- Job: the outer raceway of one gripper jaw, adjustable to take all play out of its rollers.
- Datum: middle of the length; Y 0 is the plane 0.6 mm from the jaw's slider, Y pointing away from it; Z 0 is the roller axis.
- Rollers: 3 mm, alternately crossed at 90 degrees, axis at Y -0.3; up to about 206 N each. They are slid in from the ends.
- Seat in the aluminium head: floor at Z -6.5, back wall at Y 3.8, lip at Z 3.2, length 55 mm.
- From below: M2 screws at X ±13 and ±19.5, Y 1.8, in 2.5 mm holes; a 2.5 mm dowel at X -24.5, standing 1.6 mm above the floor.
- From above: M2 cone-point set screws at X 0 and ±14, Y 3.6.
- M2 head screws pass at X ±8.5, Y 3.6. Their 3.8 mm heads sit at Z 3, half on the aluminium head and half on the rail's top, and clamp both.
- 4,000 a year; greased, dry room.

Line contact at some 200 N a roller calls for a hard, true raceway. I mill the rail soft from 100Cr6 bar, induction-harden the groove to 60 HRC, then grind seat, top and raceway.

The rail is 3.6 mm thick in a 3.8 mm groove, so it has 0.2 mm to move. The 90 degree vee is 1.82 mm deep, with a 0.4 mm relief at its root for the grinding wheel. Cones at both ends lead the rollers in.

The conical seats for the set screws lie 0.5 mm further out than the screws themselves. Driving a screw down therefore wedges the rail toward the rollers, and the four threads from below then clamp it. A cross slot 2.6 mm wide fits over the dowel: it fixes the rail lengthwise and leaves it free to shift sideways.

Half-round notches let the head screws pass. Only 0.53 mm remains there behind the groove, which is the rail's weak spot.

The model, in build123d:

```python
"""Outer rail. Three cone points wedge it against its own jaw's rollers; then four screws from below clamp it to its seat. y from its face."""

import functools
import math
from build123d import *

WIDTH = 55
HEAD_H = 22
EDGE_BREAK = 0.3
PITCH = {1.6: 0.35, 2: 0.4, 3: 0.5, 4: 0.7}  # metric coarse threads
LEAD_IN = 0.2  # countersink at the mouth of threads and dowel holes
DRILL_POINT = 118
HEAD_SCREW_X = 8.5
HEAD_SCREW_Y = 12.6
RACE_Z = 16.5  # roller axis; this and the next two are heights above the underside of the aluminium head
NOTCH_Z = 19.5
RAIL_SEAT_Z = 10
ROLLER_D = 3
RACE_GAP = 0.6  # between a slider and a rail
VEE_DEEP = ROLLER_D / math.sqrt(2) - RACE_GAP / 2
RELIEF_W = 0.4  # run-out for the grinding wheel at the root of each groove
FUNNEL_OUT, FUNNEL_DEEP = 0.5, VEE_DEEP + 0.4  # a 90 degree cone at each end of a rail's groove leads the rollers in
CENTRE_W = 5.4
RAIL_T, RAIL_UNDER, RAIL_TOP = 3.6, RACE_Z - RAIL_SEAT_Z, NOTCH_Z - RACE_Z
RAIL_SCREW_XS = (-19.5, -13, 13, 19.5)
RAIL_THREAD_DEEP = 3
KEY_X = -24.5
KEY_SLOT_W = 2.6
KEY_SLOT_H = 2
RAIL_NOTCH_D = 2.5  # where the head screws pass
PRELOAD_XS, PRELOAD_L, PRELOAD_TIP_D, PRELOAD_SUNK = (-14, 0, 14), 3, 0.5, 0.2  # cone-point set screws in the lips, over the rails' backs
PRELOAD_OFFSET = 0.5
PRELOAD_SEAT_DEEP = NOTCH_Z - (HEAD_H - PRELOAD_SUNK - PRELOAD_L) + PRELOAD_TIP_D / 2 + PRELOAD_OFFSET
SLIDER_W = 5.1
SLIDER_IN = CENTRE_W / 2 + RACE_GAP
SLIDER_OUT = SLIDER_IN + SLIDER_W
RAIL_FACE = SLIDER_OUT + RACE_GAP
ON_BASE = (Align.CENTER, Align.CENTER, Align.MIN)
ON_TOP = (Align.CENTER, Align.CENTER, Align.MAX)
CUT = Mode.SUBTRACT


def turned(points):
    """A solid of revolution about z from a half section of (radius, z)."""
    with BuildPart() as solid:
        with BuildSketch(Plane.XZ):
            Polygon(*points, align=None)
        revolve(axis=Axis.Z)
    return solid.part


def point_length(d):
    return d / 2 / math.tan(math.radians(DRILL_POINT / 2))


def core_depth(d, deep):
    """How far the tap drill goes at its full size under a thread of this depth."""
    return deep + 1.75 * PITCH[d]


@functools.cache
def stepped_hole(d, deep, pilot, pilot_deep):
    return turned([(0, 0), (d / 2 + LEAD_IN, 0), (d / 2, -LEAD_IN), (d / 2, -deep), (pilot / 2, -deep), (pilot / 2, -pilot_deep),
                   (0, -pilot_deep - point_length(pilot))])


def tapped_hole(d, deep):
    return stepped_hole(d, deep, d - PITCH[d], core_depth(d, deep))


def from_below(points, z=0):
    return [Location((x, y, z), (180, 0, 0)) for x, y in points]


def raceway(face, way):
    """Section, in (y, z), of a 90 degree groove with its relief, in a face at y; way points into the metal."""
    root, land = face + way * VEE_DEEP, RELIEF_W / 2
    corners = [(face, -VEE_DEEP), (root - way * land, -land), (root, -land), (root, land), (root - way * land, land), (face, VEE_DEEP)]
    with BuildSketch() as sketch:
        Polygon(*corners[::way], align=None)
    return sketch.sketch


def funnels(face, way):
    """The cones at both ends of a rail's groove, in a face at y; way points into the metal."""
    return [Location((end * (WIDTH / 2 + FUNNEL_OUT), face, 0), (90 * way, 0, 0)) for end in (1, -1)]


@functools.cache
def spot(deep):
    """What a 90 degree spot drill leaves."""
    return turned([(0, 0), (deep, 0), (0, -deep)])


with BuildPart() as rail:
    with Locations((0, RAIL_T / 2, -RAIL_UNDER)):
        Box(WIDTH, RAIL_T, RAIL_UNDER + RAIL_TOP, align=ON_BASE)
    chamfer(rail.edges().filter_by(Axis.X, reverse=True), EDGE_BREAK)
    with BuildSketch(Plane.YZ):
        add(raceway(0, 1))
    extrude(amount=WIDTH / 2, both=True, mode=CUT)
    with Locations(*funnels(0, 1)):
        add(spot(FUNNEL_DEEP), mode=CUT)
    with Locations(*[(x, HEAD_SCREW_Y - RAIL_FACE, RAIL_TOP) for x in (-HEAD_SCREW_X, HEAD_SCREW_X)]):
        Cylinder(RAIL_NOTCH_D / 2, RAIL_UNDER + RAIL_TOP, align=ON_TOP, mode=CUT)
    with Locations(*[(x, RAIL_T + PRELOAD_OFFSET, RAIL_TOP) for x in PRELOAD_XS]):
        add(spot(PRELOAD_SEAT_DEEP), mode=CUT)
    with Locations(*from_below([(x, RAIL_T / 2) for x in RAIL_SCREW_XS], -RAIL_UNDER)):
        add(tapped_hole(2, RAIL_THREAD_DEEP), mode=CUT)
    with Locations((KEY_X, RAIL_T / 2, -RAIL_UNDER)):
        Box(KEY_SLOT_W, RAIL_T, KEY_SLOT_H, align=ON_BASE, mode=CUT)

result = rail.part
```
